Three infrared receivers tell a toy robot where its ball lies, and each needs a holder that aims it and keeps out stray light from inside the robot, which makes 450,000 holders a year. From the receiver's axis and the front face of its 3.8 mm flange, the 3 mm package reaches 4.2 mm forward, the chassis floor lies 2.5 mm below, and the wall with the window is at least 3.75 mm ahead; the middle one of the three places is 6.9 mm wide at the floor, and in the other two a rail stands 3.25 mm to one side and a wall 3.3 mm to the other. The receiver is glued into the holder, and the holder to the chassis. The receiver should see about 50° to each side in the level plane, but needs little view up or down.

Light must come in through the front only, so this is a solid block of black ABS round the package. The black must be carbon black, as many black dyes let infrared through. It is 5 mm high, which puts the bore 2.5 mm above the floor just by standing there. Its width of 6.4 mm leaves 0.05 mm to the rail, so the rail aims it. The middle place has no rail: there the block has about 0.25 mm to each side and could turn by about 10°, so it must be held square while its glue sets. Its length of 3.6 mm stays clear of the window's wall.

The bore is 3.15 mm for the 3 mm package, with a small lead-in at the back where the package enters. The package's tip stands 0.6 mm out of the front. Over the last 1.2 mm the bore widens to 4.5 mm across but only 3.3 mm in height, which opens the view sideways and leaves it about 9° narrower upward.

It is injection moulded: the cavity forms the flare and a core pin the bore.

The part in build123d (millimetres):

```python
"""Receiver shroud. A short black hood; it stands so near the window that the receiver sees 50 degrees to each side.

Drawn lying on its back: z = 0 is the front face of the receiver's flange, +Z points to the window and +Y up."""

from build123d import *

DRAFT = 0.6
SHROUD = (6.4, 5, 3.6)
RECEIVER_SEAT_D = 3.15


def slabs(w, h, spots=((0, 0),), r=0):
    with BuildSketch() as s:
        with Locations(*spots):
            RectangleRounded(w, h, r) if r else Rectangle(w, h)
    return s.sketch


def rounds(d, spots=((0, 0),)):
    with BuildSketch() as s:
        with Locations(*spots):
            Circle(d / 2)
    return s.sketch


def rooted(prism, floor, radius):
    """The prism with a fillet all round the foot on which it stands."""
    with BuildPart(floor, mode=Mode.PRIVATE) as p:
        Box(400, 400, 1, align=(Align.CENTER, Align.CENTER, Align.MAX))
        add(prism.moved(floor.location.inverse()))
        fillet(p.faces().filter_by(floor).sort_by(Axis(floor.origin, floor.z_dir))[1].inner_wires().edges(), radius)
        split(bisect_by=floor)
    return p.part.solid()


def pad(sketch, start, end, draft=DRAFT, on=Plane.XY, mode=Mode.ADD, root_r=0, end_r=0):
    """Extrudes the sketch from one level of a plane to another, narrowing by the draft; its root and its end may be rounded."""
    root = Plane(origin=on.offset(start).origin, z_dir=on.z_dir * (end - start))
    prisms = [Solid.extrude(face, on.z_dir * (end - start)) for face in (on.offset(start).location * sketch).faces()]
    if draft:
        prisms = [p.draft([f for f in p.faces() if abs(f.normal_at().dot(on.z_dir)) < 0.5], root, draft) for p in prisms]
    if end_r:
        prisms = [p.fillet(end_r, p.faces().sort_by(Axis(root.origin, root.z_dir))[-1].edges()) for p in prisms]
    if root_r:
        prisms = [rooted(p, root, root_r) for p in prisms]
    return add(prisms, mode=mode)


def pocket(sketch, start, end, draft=DRAFT, on=Plane.XY, root_r=0, end_r=0):
    return pad(sketch, start, end, draft, on, Mode.SUBTRACT, root_r, end_r)


def bore(d, spots, start, end, on=Plane.XY):
    """Straight holes, formed by core pins."""
    return pocket(rounds(d, spots), start, end, 0, on)


def lead_in(d, spots, level, way, on=Plane.XY, size=0.3):
    """A chamfer at the mouth of holes that run from level in that way."""
    return pocket(rounds(d + 2 * size, spots), level, level + way * (size + 0.1), 45, on)


with BuildPart() as p:
    pad(slabs(*SHROUD[:2], r=0.4), 0, SHROUD[2])
    bore(RECEIVER_SEAT_D, [(0, 0)], 0, SHROUD[2])
    lead_in(RECEIVER_SEAT_D, [(0, 0)], 0, 1, size=0.15)
    loft([Pos(0, 0, 2.4) * slabs(RECEIVER_SEAT_D + 0.04, RECEIVER_SEAT_D + 0.04, r=1.4), Pos(0, 0, SHROUD[2]) * slabs(SHROUD[0] - 1.9, RECEIVER_SEAT_D + 0.14, r=1.4)], mode=Mode.SUBTRACT)

result = p.part
```
